We need the front bush for a sliding rod. It steadies the rod where it leaves an aluminium housing and holds the rubber wiper. A ball guide carries the payload, so the bush sees only slight side force from misalignment.

Measure from the housing's front face:
- Rod: ground stainless, 13.94 mm, 25 mm stroke at up to 133 mm/s, greased once.
- Housing: recess 22 across and 1.5 deep, then a 16.5 bore that ends at a shoulder 4.6 deep. Cross holes open from 5 mm on.
- A cover 1.2 thick with a 21 mm hole is screwed on the front face.
- Wiper: its heel starts at the front face and runs forward, 16.7 across and 1.5 wide, with a 15.8 neck ahead of it. The heel should be lightly squeezed.
- The moving tool plate comes to 5.6 ahead of the face.

No brass or bronze. 1,200 a year.

Acetal slides on ground steel with little grease and meets the ban on bronze. The wiper's groove is an undercut and the bore a running fit, so the bush is turned from bar in one chucking.

The body is 16.59 across and presses into the 16.5 bore. That closes the 14.15 bore by about 0.1 and leaves roughly 0.11 of play on the rod. A tighter bore would fight the ball guide. The body ends 4.5 deep, short of the shoulder and the cross holes.

A flange 21.9 across and 1.5 thick fills the recess. The cover's 21 mm hole overlaps it by 0.45 all round, so the bush can't walk out with the rod.

The nose is 20.7 across, passes through the cover and stands 2 mm out. Its groove, 16.6 across and 1.3 wide, squeezes the wiper's heel both ways, and the 15.8 mouth keeps it in.

The part in OpenSCAD (millimetres):

```openscad
// Rod bush. Origin in the flange's front face.

$fn = 96;

LEAD_IN = 0.3;
BORE_D = 16.5;  // the housing's bore, which the body is pressed into
BUSH_NOSE_D = 20.7;
BUSH_NOSE_L = 2;
BUSH_FLANGE_D = 21.9;
BUSH_FLANGE_T = 1.5;
BUSH_L = 4.5;
BUSH_D = BORE_D + 0.09;  // pressing it in closes the bore by about 0.1
BUSH_BORE_D = 14.15;
WIPER_GROOVE_D = 16.6;
WIPER_GROOVE_W = 1.3;
BUSH_MOUTH_D = 15.8;

// A turned part from (diameter, z) corners.
module turned(points) {
    rotate_extrude()
        polygon([for (p = points) [p[0] / 2, p[1]]]);
}

turned([
    [BUSH_MOUTH_D, -BUSH_NOSE_L],
    [BUSH_NOSE_D, -BUSH_NOSE_L],
    [BUSH_NOSE_D, 0],
    [BUSH_FLANGE_D, 0],
    [BUSH_FLANGE_D, BUSH_FLANGE_T],
    [BUSH_D, BUSH_FLANGE_T],
    [BUSH_D, BUSH_L - LEAD_IN],
    [BUSH_D - 2 * LEAD_IN, BUSH_L],
    [BUSH_BORE_D + 2 * LEAD_IN, BUSH_L],
    [BUSH_BORE_D, BUSH_L - LEAD_IN],
    [BUSH_BORE_D, 0],
    [WIPER_GROOVE_D, 0],
    [WIPER_GROOVE_D, -WIPER_GROOVE_W],
    [BUSH_MOUTH_D, -WIPER_GROOVE_W]
]);
```
